Please design the middle upright of a floor-standing radiator cover. It joins four rails, two on each side, and the shelf rests on its top.

Heights are from the floor. The shelf's underside is at 825 mm. The rails are 58 mm high and 18 mm thick, centred at 125 and 796 mm, with their fronts flush with yours. Each rail end has a cam connector on its centreline and a 6 mm dowel hole, 19 mm deep, 18 mm above and below that. All sit 9 mm behind the front. The connector's bolt has 11 mm of thread for a 5 mm hole; the dowels are 30 mm long.

You may use up to 70 mm of width, and the rails will be cut to suit. Expect 350 N downwards. The room is dry, with a hot radiator 54 mm behind the rails. Nothing may show in front, and buyers paint or oil the cover themselves. We need 5,000 a year at low cost.

Buyers finish it themselves and it must be cheap, so this is a plain pine board, moulded, crosscut and bored in a jig. I make it 58 x 18 mm, the same section as the rails, so one stock serves both and the faces come flush. Its length is 825 mm, from floor to shelf.

Strength does not decide the section: across the dowel holes, 350 N on 58 x 18 - 2 x 12 x 6 = 900 mm² is 0.39 MPa.

Each edge gets a 5 mm hole between two 6 mm dowel holes at both rail heights. The bolt holes are 12 mm deep for 11 mm of thread. The dowel holes are also 12 mm deep, so 18 mm of dowel stands out into the rail's 19 mm hole and cannot bottom there. Holes from opposite edges leave 34 mm of solid wood between them. All are in the edges, so the rails cover them and the front stays clean.

The model, in CadQuery:

```python
"""Centre leg, drawn lying flat: x is the height above the floor, the back is at z = 0 and the front at z = -18."""

import cadquery as cq

HEIGHT = 840
BOARD_W = 58  # leg and rails
FRAME_T = 18  # leg and rails
SHELF_T = 15
EDGE_R = 1
FLOOR_GAP = 96
BOLT_PILOT, BOLT_PILOT_DEPTH = 5, 12
DOWEL_D = 6
DOWEL_IN_LEG = 12
DOWEL_SPREAD = 36  # between the two dowels at a rail's end
HANDS = (-1, 1)
MID = FRAME_T / 2
LEG_L = HEIGHT - SHELF_T
RAIL_ZS = (FLOOR_GAP + BOARD_W / 2, LEG_L - BOARD_W / 2)
DOWEL_PAIR = (-DOWEL_SPREAD / 2, DOWEL_SPREAD / 2)


def board(length, width, thickness, centre=(0, 0)):
    """Planed stock with its four long edges eased."""
    return (
        cq.Workplane("XY")
        .box(length, width, thickness)
        .edges("|X")
        .fillet(EDGE_R)
        .translate((centre[0], centre[1], -thickness / 2))
    )


def rail_joint_holes(leg, edge):
    """A bolt between two dowels for each rail, in one edge of a leg."""
    seat = cq.Plane(origin=(0, edge * BOARD_W / 2, -MID), xDir=(1, 0, 0), normal=(0, edge, 0))
    return (
        leg.copyWorkplane(cq.Workplane(seat))
        .pushPoints([(z, 0) for z in RAIL_ZS])
        .hole(BOLT_PILOT, BOLT_PILOT_DEPTH)
        .pushPoints([(z + y, 0) for z in RAIL_ZS for y in DOWEL_PAIR])
        .hole(DOWEL_D, DOWEL_IN_LEG)
    )


leg = board(LEG_L, BOARD_W, FRAME_T, (LEG_L / 2, 0))
for edge in HANDS:
    leg = rail_joint_holes(leg, edge)

result = leg
```
